Red and green lamps on a board inside a phone stand have to show as an even glow round its power button, and this part carries that light to the front. It sits in a round-ended opening of 10.0 × 12.8 mm in the front panel, against a seat on the panel's back; from that seat the panel's face, which curves from side to side at a radius of 27 mm, is 2.85 mm forward on the centre line and 2.4 mm at the opening's sides, and the board is 9 mm behind. Two studs press it from behind, 1.0 mm behind the seat, 5.2 mm either side of the centre and 2 mm above it. They stand on a black ABS plate, 1 mm thick and 15.5 mm wide, whose front is 4 mm behind the seat; at its full width it reaches from 1 mm above the centre to beyond the opening's top. The button, 7.1 × 10.1 mm and round-ended, slides through it, and the button's 8.7 × 11.7 mm flange comes to rest on its back. Fingers will push on it; 100,000 a year, indoors.

The piece must scatter light, take a finger's push and guide a button, so I mould it in a diffusing grade of PC, which is tougher than a clear styrene.

In black ABS the studs' plate would stand between the board and all of the ring from 1 mm above its centre, over two fifths of its height, and leave that part only stray light. So I ask the plate's designer to mould it in clear PC, still 1 mm thick, and the board's designer to set the same red and green lamps at four points, 5 mm either side of the button's centre and 5 mm above and below it. There they clear the button's switch, and the upper ones shine past the camera's flex, which hangs in the middle behind the plate. Clear PC passes nearly nine tenths of the light, so the ring's top is little more than a tenth dimmer than its bottom, which the eye hardly notices; a diffusing plate would leave it plainly dimmer.

It is a round-ended sleeve, 9.8 × 12.6 mm, with 0.1 mm of play each side in the panel. Its front is flat and stands 2.7 mm from the seat: just under the panel's face on the centre line, and 0.3 mm proud of it at the sides, where the face curves back. Its outer edge is rounded by 0.3 mm, so at the sides the round starts about level with the face.

A flange 1 mm thick and 12.2 × 14.2 mm overall lies on the panel's seat. The two studs trap it there, so it needs no glue or screw. The same flange gives the button's flange a flat stop.

The bore is 7.45 × 10.45 mm at the back and narrows slightly forward for draft. The button keeps nearly 0.2 mm each side, and the visible band is a little over 1 mm wide all round.

The part in FreeCAD (millimetres):

```python
"""Light ring. About the middle of its seat."""

import math

import FreeCAD as App
import Part
from FreeCAD import Vector

DRAFT = 0.6
FRONT = Vector(0, -1, 0)
BACK = Vector(0, 1, 0)
BUTTON_W = 7
BUTTON_H = 10
RING_W, RING_H, RING_FRONT = 9.8, 12.6, -26.9
RING_SEAT_Y, FLANGE_T = -24.2, 1


def outline(at, width, height):
    """An upright slot outline around `at`, square to y."""
    r = width / 2
    s = height / 2 - r
    a, b = at + Vector(r, 0, s), at + Vector(-r, 0, s)
    c, d = at + Vector(-r, 0, -s), at + Vector(r, 0, -s)
    return Part.Wire([
        Part.Arc(a, at + Vector(0, 0, s + r), b).toShape(),
        Part.LineSegment(b, c).toShape(),
        Part.Arc(c, at + Vector(0, 0, -s - r), d).toShape(),
        Part.LineSegment(d, a).toShape(),
    ])


def oval(at, way, width, height, length, draft=DRAFT):
    """An oval bar that starts at `at` and narrows along `way`."""
    start = outline(at, width, height)
    if not draft:
        return Part.Face(start).extrude(way * length)
    inset = 2 * length * math.tan(math.radians(draft))
    end = outline(at + way * length, width - inset, height - inset)
    return Part.makeLoft([start, end], True, True)


ring_depth = RING_SEAT_Y - RING_FRONT
light = oval(Vector(0, 0, 0), FRONT, RING_W, RING_H, ring_depth, 0)
front_edges = [e for e in light.Edges if e.CenterOfMass.y < -ring_depth + 0.01]
light = light.makeFillet(0.3, front_edges)
light = light.fuse(oval(Vector(0, 0, 0), BACK, RING_W + 2.4, RING_H + 1.6, FLANGE_T, 0)).removeSplitter()
light = light.cut(oval(Vector(0, FLANGE_T, 0), FRONT, BUTTON_W + 0.45, BUTTON_H + 0.45, 4))

result = light.removeSplitter()
Part.show(result)
```
